We need the tyre for the driven wheels of a small indoor robot. All sizes are from the wheel's middle plane and axis.

The rim's barrel has a radius of 55.3 mm at its inner edge, 29 mm inboard, and tapers to 54.7 mm at 26.5 mm outboard. From there to 29.5 mm a plain disc of 50.5 mm radius closes the wheel. The axle runs 65 mm above the floor. Behind the tyre the body has a wheel arch of 72 mm radius; above the tyre the body's opening has a level edge, 67.8 mm over the axle. A wall stands 34 mm inboard.

Each wheel carries up to 55 N and drives with 0.5 N m, 1.2 N m at peak. The robot turns on the spot on hard floors and thin mats. The tyre must stay on without glue and be replaceable by hand. Quantity: 20,000 a year.

The tyre has to grip floor and rim with no glue, so it is natural rubber, pressed in a mould parted at the middle band.

The bore is moulded 2.5 % under the barrel. With a modulus of about 2 MPa and 9 mm of rubber, that presses with 2 x 0.025 x 9 / 55 = 0.008 MPa. Over the barrel this gives some 150 N, and several N m of friction against the 1.2 N m peak. A lip 3 mm wide reaches down over the barrel's outer end and stops the tyre from creeping inboard. It is moulded to the disc's size, so the stretch lifts it about 1.4 mm off the disc; it still overlaps the barrel's end by over 2 mm.

As moulded, the tread is 65 mm in radius at the middle and falls to about 61 at the shoulders. Rubber keeps its volume, so on the rim the middle grows to the root of (65² + 55² - 53.6²) = 66.2 mm; on the floor, the load squashes part of that out again. The crown keeps the contact narrow, so turning on the spot scrubs less. A plain band 9 mm wide runs on hard floors. Beside it, 48 grooves on each shoulder, 1.4 mm wide and 0.9 deep, give edges on mats. At 59 mm the tyre covers the whole rim and clears the inboard wall by 4.5 mm. Stretched on the rim, it clears the body's edge above it by 67.8 - 66.2 = 1.6 mm, so the tread must not be made any larger.

The part in FreeCAD (millimetres):

```python
"""Tyre."""

import math

import FreeCAD as App
import Part
from FreeCAD import Vector

FINE_DRAFT = 0.6
TYRE_W = 59
TYRE_R = 65
SHOULDER_R = 61
DISC_R = 50.5
GROOVES, GROOVE_W, GROOVE_DEEP, BAND_W, GROOVE_FROM = 48, 1.4, 1.2, 9, 7
BARREL_R = 55
TYRE_LIP = 3
STRETCH = 0.975  # rubber rings are moulded this much under what they grip

ORIGIN, AXIS_Z = Vector(0, 0, 0), Vector(0, 0, 1)


def tan(degrees):
    return math.tan(math.radians(degrees))


def around(shape, count, first=0):
    return [shape.rotated(ORIGIN, AXIS_Z, first + k * 360 / count) for k in range(count)]


def crown_r(z):
    """The tread's radius at z from the wheel's middle."""
    return TYRE_R - (TYRE_R - SHOULDER_R) * (z / (TYRE_W / 2 - 2)) ** 2


def barrel_r(z):
    return BARREL_R - z * tan(FINE_DRAFT)


def arc(*points):
    return Part.Arc(*(Vector(r, 0, z) for r, z in points)).toShape()


def lines(*points):
    return Part.makePolygon([Vector(r, 0, z) for r, z in points]).Edges


def face(edges):
    return Part.Face(Part.Wire(Part.sortEdges(edges)[0]))


# Crowned, with a plain middle band and grooved shoulders; it is stretched on the rim.
half, step = TYRE_W / 2, TYRE_W / 2 - TYRE_LIP
edges = [arc(*((crown_r(z) - GROOVE_DEEP, z) for z in (GROOVE_FROM, half / 1.6, half + 0.5)))]
edges += lines((crown_r(half + 0.5) - GROOVE_DEEP, half + 0.5), (TYRE_R + 1, half + 0.5), (TYRE_R + 1, GROOVE_FROM), (crown_r(GROOVE_FROM) - GROOVE_DEEP, GROOVE_FROM))
groove = face(edges).translated(Vector(0, -GROOVE_W / 2, 0)).extrude(Vector(0, GROOVE_W, 0))

edges = []
for s in (1, -1):
    edges.append(arc(*((crown_r(z) - 0.3, s * z) for z in (BAND_W / 2, half / 2, half - 2))))
    edges.append(arc((SHOULDER_R - 0.3, s * (half - 2)), (SHOULDER_R - 1, s * (half - 0.6)), (SHOULDER_R - 2.3, s * half)))
    edges += lines((crown_r(BAND_W / 2) - 0.3, s * BAND_W / 2), (crown_r(BAND_W / 2), s * BAND_W / 2))
edges.append(arc(*((crown_r(z), z) for z in (-BAND_W / 2, 0, BAND_W / 2))))  # the middle band
edges += lines((SHOULDER_R - 2.3, half), (DISC_R + 0.05, half), (DISC_R + 0.05, step), (barrel_r(step) * STRETCH, step), (barrel_r(-half) * STRETCH, -half), (SHOULDER_R - 2.3, -half))
tyre = face(edges).revolve(ORIGIN, AXIS_Z, 360)
tyre = tyre.cut(around(groove, GROOVES, 180 / GROOVES) + around(groove.mirror(ORIGIN, AXIS_Z), GROOVES, 180 / GROOVES))

result = tyre
Part.show(result)
```
